Players set a ball launcher's speeds with four of these on a control box, which makes 80,000 a year. Each sits on a potentiometer with a 6 mm shaft that turns 300°; the shaft's last 10 mm have a flat 1.5 mm from the axis. At mid-turn the flat faces the player's right. Six marks on the lid round each dial, 60° apart, span the 300°, and the middle of their span lies away from the player. Counted from the top face of the box's 2 mm lid, the shaft ends 9.6 mm above, and it passes through a 16.6 mm hole. The shafts stand 24 mm apart. The dial must not come off in a child's hand, the player must see its setting, and it is fitted before the lid goes on.

Since the lid goes on last, it can hold the dial. A flange 18.4 mm across lies 1 mm under the lid and is wider than the hole, so the dial can't be pulled out. The shaft's end stops it from below. Bought shafts of this length, 30 mm from the board, commonly vary by ±0.5 mm, and with a gap of only 0.3 mm, one that is 0.5 mm too long would jam the flange against the lid. So the dial's seat on the shaft lies 13.8 mm above its foot, which leaves 0.5 mm of the gap even then, and a top 1.7 mm thick. No screw or tight press fit is needed, which counts at 80,000 a year.

It is an ABS cup, 16 mm across and 15.5 mm high, with a skirt about 1.5 mm thick. It stands 11.3 mm above the lid, enough for finger and thumb, and leaves 8 mm to the next dial. A post inside has a flatted bore 8 mm deep, tapered toward its end, so it slips on easily and still turns with little play. The sides have 2° of draft. A raised line on top, 0.6 mm high, shows the setting. It lies 90° from the flat, so at mid-turn it points away from the player.

The model, in build123d:

```python
"""Dial. It turns the shaft by the flat; the shaft's end and a flange under the lid keep it on.
z = 0 is the dial's foot, 4.2 mm below the lid's top face. CONTROL_Z and DIAL_Z count from the box's underside, 30 mm below that face."""

import math
from build123d import *

DRAFT = 0.6
BOARD_T = 1.6
CONTROL_Z = 8
DIAL_D, DIAL_Z, DIAL_H, DIAL_FLANGE_D, DIAL_DRAFT = 16, 25.8, 15.5, 18.4, 2  # the flange lies 1 mm under the lid, as shafts vary by 0.5 in length
POT_SHAFT_L, POT_SHAFT_D, POT_SHAFT_FLAT = 30, 6, 1.5  # 9 mm potentiometer, 6 mm flatted shaft


def lean(height, angle=DRAFT):
    """How far a drafted wall moves over that height."""
    return height * math.tan(math.radians(angle))


def flatted(diameter, flat):
    """A D-shaft's section, its flat that far from the axis."""
    with BuildSketch() as sketch:
        Circle(diameter / 2)
        with Locations((flat + diameter / 2, 0)):
            Rectangle(diameter, diameter, mode=Mode.SUBTRACT)
    return sketch.sketch


def prism(outline, z0, z1, draft=DRAFT, edge=0):
    """The outline at z0, drawn to z1 and narrowing by the draft; edge rounds the far end."""
    face = outline.faces()[0]
    with BuildPart() as solid:
        extrude(face if face.normal_at().Z > 0 else -face, amount=abs(z1 - z0), taper=draft)
        if edge:
            fillet(solid.faces().sort_by(Axis.Z)[-1].edges(), edge)
        if z1 < z0:
            mirror(about=Plane.XY, mode=Mode.REPLACE)
    return solid.part.moved(Location((0, 0, z0)))


def peg(at, diameter, z0, z1, draft=DRAFT, edge=0):
    """A round boss or core pin: that diameter at z0, narrowing toward z1."""
    height, foot = abs(z1 - z0), (Align.CENTER, Align.CENTER, Align.MIN)
    with BuildPart(Plane((at[0], at[1], z0), x_dir=(1, 0, 0), z_dir=(0, 0, z1 - z0))) as solid:
        if draft:
            Cone(diameter / 2, diameter / 2 - lean(height, draft), height, align=foot)
        else:
            Cylinder(diameter / 2, height, align=foot)
        if edge:
            fillet(solid.faces().sort_by(Axis.Z)[-1 if z1 > z0 else 0].edges(), edge)
    return solid.part


def line(start, end):
    return Edge.make_line(start, end)


def rib(path, thickness, root, tip):
    """A wall along a chain of lines and arcs, that thick at its root."""
    return prism(Face(Wire(path).offset_2d(thickness / 2)), root, tip)


seat = CONTROL_Z + BOARD_T + POT_SHAFT_L - DIAL_Z
with BuildPart() as dial:
    add([peg((0, 0), DIAL_D, 0, DIAL_H, DIAL_DRAFT, 1.2), peg((0, 0), DIAL_FLANGE_D, 0, 1.2, DIAL_DRAFT)])
    add(peg((0, 0), DIAL_D - 3, 0, seat, DIAL_DRAFT), mode=Mode.SUBTRACT)
    add(peg((0, 0), POT_SHAFT_D + 3, seat, seat - 8))
    add(prism(flatted(POT_SHAFT_D + 0.1 + 2 * lean(8), POT_SHAFT_FLAT + 0.05 + lean(8)), seat - 8, seat), mode=Mode.SUBTRACT)
    add(rib([line((0, 2), (0, DIAL_D / 2 - 2.6))], 1.2, DIAL_H, DIAL_H + 0.6))  # pointer

result = dial.part
```
